A small air cylinder in the sole of a walking brace swings a pawl, and this part connects the two. From the centre of the joint, the piston rod comes in at right angles to the pin; it has an M4 thread, and its tip ends 9 mm from the centre. The pin is a shoulder screw, 8 mm across with an 8 mm long shoulder, which seats on the pawl's face. The pawl's own pivot is 14 mm from the joint, and its screw head, 13 mm across, stands up 3 mm beside this part. The cylinder pushes with 43 N and its spring pulls with up to 18 N, while the joint turns at every step. Grit may get in. Production is 40 a year.

The forces are tiny; the neighbouring screw head decides the size. It takes 6.5 of the 14 mm between the centres, which leaves 7.5 for the eye. I make the eye 7 mm in radius, so 0.5 mm stays free, and 3 mm of wall remains round the 8 mm bore.

It is 7.8 mm thick, which gives 0.2 mm of end play on the 8 mm shoulder. From the eye it narrows to 8 mm at its end, 18 mm from the centre. The M4 thread enters there and holds 9 mm of the rod, over twice its diameter.

At 43 N the walls beside the bore see 43 / (2 × 3 × 7.8) = 0.9 MPa, so aluminium does. I mill it from 7075-T6 plate in two set-ups, and drill the thread's hole in a jig to keep it square to the bore.

The model, in CadQuery:

```python
"""B rod eye. Screws on the piston rod, which comes from +y."""

import math
import cadquery as cq

PIVOT = 8
LUG_END = 7
CYL_ROD = 4
ROD_EYE = 18
ROD_EYE_T = 7.8

CORNER = 1
CORNER_Y, CORNER_Z = ROD_EYE - CORNER, 3

# The flanks are tangent to the round lug end and to the small corners.
way = math.atan2(-CORNER_Z, CORNER_Y) + math.asin((LUG_END - CORNER) / math.hypot(CORNER_Y, CORNER_Z))
out_y, out_z = math.sin(way), math.cos(way)
lug_y, lug_z = LUG_END * out_y, LUG_END * out_z
tip_y, tip_z = CORNER_Y + CORNER * out_y, CORNER_Z + CORNER * out_z

eye = (
    cq.Workplane("YZ")
    .moveTo(lug_y, -lug_z)
    .lineTo(tip_y, -tip_z)
    .tangentArcPoint((ROD_EYE, -CORNER_Z), relative=False)
    .lineTo(ROD_EYE, CORNER_Z)
    .tangentArcPoint((tip_y, tip_z), relative=False)
    .lineTo(lug_y, lug_z)
    .threePointArc((-LUG_END, 0), (lug_y, -lug_z))
    .close()
    .moveTo(0, 0)
    .circle(PIVOT / 2)
    .extrude(ROD_EYE_T / 2, both=True)
)

rod_hole = cq.Workplane("XZ", origin=(0, ROD_EYE, 0)).circle(CYL_ROD / 2).extrude(ROD_EYE)

result = eye.cut(rod_hole)
```
